The plastic float wheels of an amphibious vehicle need a replaceable running surface, 400 a year.

Where it fits: the wheel's rim is a rounded ridge, 41 mm wide, its top at 741 mm radius and its foot at about 704. Twenty tubes of 7 mm bore cross the ridge on a 1,444 mm circle, evenly spaced. Binding screws with a 6.4 mm barrel, 58 mm long under the heads, pass through them. Finished outside radius: 750 mm.

What it bears: 1,630 N of weight, 800 N sideways in turns, and 980 N m of peak torque, on sand, concrete and shingle. It must not creep round the wheel or roll off sideways. Salt water and strong sun all year. Crews should be able to change it with hand tools.

A hoop this size would need a large rubber mould. A channel section can be extruded straight, curved and vulcanised endless instead, with one small die. EPDM stands sun and salt water, and 80 Shore A is hard enough to keep its lips in place.

The section is 60 mm wide and 38 mm deep, 10 mm thick all round. The crown fills the 750 mm radius. The lips reach down to 712 mm on both sides of the ridge, so side force meets rubber backed by the rim.

Inside it is 40 mm wide on a 41 mm ridge and sits 1 mm into its top, so it grips. The hoop is made 8% short and stretched on.

Twenty 6.4 mm holes go through both lips. The stretch thins the lips to 9.6 mm, so on the 41 mm ridge the band is 60.2 mm wide, and the 58 mm barrels squeeze it by 2.2 mm. Without any friction, each screw would see 980 / 0.722 / 20 = 68 N at peak torque.

The part in CadQuery (millimetres):

```python
"""Tread band. A channel extrusion of 80 Shore A, curved into a hoop and vulcanised endless; its lips are bolted to both sides of the ridge.
The hoop is drawn at its fitted radius, with the section as extruded. It is made 8% smaller, to 690 mm outside radius, with its holes on a 1,320 mm circle, 30 mm below the crown's outside.
Stretched on, the crown's underside lies at 741 mm and the 20 mm from there to the holes shrink to 19, which brings them to the tubes' 1,444 mm circle."""

import cadquery as cq

WHEEL_R = 750
BAND_W, BAND_T = 60, 38
BAND_WALL = 10
BAND_BOLTS = 20
BAND_CIRCLE = 1444
BARREL_D = 6.4

channel = cq.Workplane("XY").circle(WHEEL_R - BAND_WALL).extrude(BAND_W / 2 - BAND_WALL, both=True)

result = (
    cq.Workplane("XY")
    .circle(WHEEL_R)  # the extruded section, with square shoulders
    .circle(WHEEL_R - BAND_T)
    .extrude(BAND_W / 2, both=True)
    .cut(channel)
    .faces(">Z")
    .workplane(origin=(0, 0, 0))
    .polarArray(BAND_CIRCLE / 2, 0, 360, BAND_BOLTS)
    .hole(BARREL_D)
)
```
